A small drone is switched on at its tail. Its tactile switch sits inside, so we need the piece that a finger presses.

Take the centre of the switch plunger's tip as datum, with the tail outward.

- Plunger: 1.8 x 0.9 mm, needs about 1.6 N and 0.3 mm of travel inward.
- Top shell: inner face 2.9 mm outward, outer face 4.0 mm. Its opening is 8.5 mm wide at the foot and 8.3 at the top, which lies 1.65 mm above the datum. It is open at the bottom.
- Deck of the frame: 3.8 mm below. It ends 2.6 mm outward.
- Shell's roof: about 3 mm above. Screw posts stand 7.6 mm to each side.

The shell is lowered over the piece last, and must then keep it in. Dry use, 100,000 a year.

The shell comes down from above and its opening is open below, so the button can stand on the deck and be trapped. No clip or screw is needed. Until the shell is on, though, a level deck lets it topple outward: its centre of mass lies 2.8 mm outward of the datum, and the flange that it stands on ends at 2.5 mm. So the drone is held with its tail 15° up while the shell goes on; about 7° is the least that keeps the button standing.

It is one ABS moulding, drawn along the direction of pressing. A flange of 10.4 x 5.85 mm and 1.1 mm thick stays inside. It overlaps the opening by about 1 mm on each side and 0.45 mm above, so the button can't fall out.

The part that shows is 8 mm wide and 4.95 mm high, and stands about 0.7 mm proud of the tail. That leaves it proud after the 0.3 mm stroke. It has 0.15 mm of room at the top and at least that at the sides.

A 1.8 mm stem behind the flange, 1.4 mm long, meets the plunger on its centre. The flange has about 0.4 mm to the shell's inner face, so the button can rattle slightly. I accept that, since a tighter fit could hold the switch down.

The model, in build123d:

```python
"""Power button, in the drone's coordinates: the centre of the plunger's tip is at (0, 46.5, 51), +y points out of the tail and +z up."""

import math
from build123d import *

WALL = 1.1
SHELL = 1.15  # top shell
THIN = 1.0  # frame, battery case and the arms' sides and floors
TAIL_Y = 50.6
CELL = (30, 66, 9.5)  # 953066 pouch cell
SWELLING = 1.8  # room over the two cells, which thicken by 8 to 9 % as they age
PACK_Z0 = 23
PACK_Z1 = PACK_Z0 + THIN + 2 * CELL[2] + SWELLING + WALL
TUNNEL_Z = PACK_Z1 + 0.3
DECK_Z = TUNNEL_Z + THIN
BOARD_Y1 = 45
BOARD_Z = 49.3
BOARD_T = 0.8
BUTTON_W = 8
BUTTON_Z = 52.5


def slope(angle):
    return math.tan(math.radians(angle))


def box(x0, x1, y0, y1, r=0):
    return [(x0, y0, r), (x1, y0, r), (x1, y1, r), (x0, y1, r)]


def bends(corners):
    """Each corner (x, y, radius) of an outline, with the directions into and out of it."""
    spots = [Vector(*c[:2]) for c in corners]
    for k, c in enumerate(corners):
        yield spots[k], (spots[k] - spots[k - 1]).normalized(), (spots[(k + 1) % len(spots)] - spots[k]).normalized(), c[2] if len(c) > 2 else 0


def outline(corners, plane=Plane.XY):
    """A sketch of lines and corner radii."""
    with BuildSketch(plane) as sketch:
        with BuildLine():
            ends = []
            for spot, a, b, r in bends(corners):
                turn = math.acos(max(-1, min(1, a.dot(b))))
                ends.append((spot - a * r * math.tan(turn / 2), spot + b * r * math.tan(turn / 2)))
                if r:
                    ThreePointArc(ends[-1][0], spot + (b - a).normalized() * r * (1 / math.cos(turn / 2) - 1), ends[-1][1])
            for before, after in zip(ends, ends[1:] + ends[:1]):
                if (before[1] - after[0]).length > 1e-6:
                    Line(before[1], after[0])
        make_face()
    return sketch.sketch


def prism(corners, z0, z1, taper=0, plane=Plane.XY):
    """An outline at z0 extruded to z1, narrowing by the taper."""
    way = plane.z_dir * math.copysign(1, z1 - z0)
    with BuildPart() as part:
        extrude(outline(corners, plane.offset(z0)), abs(z1 - z0), dir=way)
        if taper:
            draft([f for f in part.faces() if abs(f.normal_at().dot(way)) < 0.01], Plane(plane.offset(z0).origin, z_dir=way), taper)
    return part.part


def pad(corners, z0, z1, taper=0, plane=Plane.XY):
    add(prism(corners, z0, z1, taper, plane))


def posts(spots, d, z0, z1, taper=0, plane=Plane.XY, mode=Mode.ADD):
    """Round bosses of diameter d at z0, narrowing toward z1."""
    height, foot = abs(z1 - z0), (Align.CENTER, Align.CENTER, Align.MIN)
    with Locations(*[Plane(plane.from_local_coords((*s[:2], z0)), plane.x_dir, plane.z_dir * (z1 - z0)) for s in spots]):
        if taper:
            Cone(d / 2, d / 2 - height * slope(taper), height, align=foot, mode=mode)
        else:
            Cylinder(d / 2, height, align=foot, mode=mode)


FRONT = Plane.XZ  # sketches seen from the nose: x and z; depth is -y

inner, foot = TAIL_Y - SHELL - 0.45, DECK_Z + 0.05
with BuildPart() as part:
    pad(box(-BUTTON_W / 2 - 1.2, BUTTON_W / 2 + 1.2, foot, BUTTON_Z + 0.6, 0.4), -inner, WALL - inner, plane=FRONT)
    pad(box(-BUTTON_W / 2, BUTTON_W / 2, foot + 0.3, BUTTON_Z, 0.6), -inner, -TAIL_Y - 0.6, plane=FRONT)
    posts([(0, BOARD_Z + BOARD_T + 0.9)], 1.8, WALL - inner, -BOARD_Y1 - 1.5, plane=FRONT)

result = part.part
```
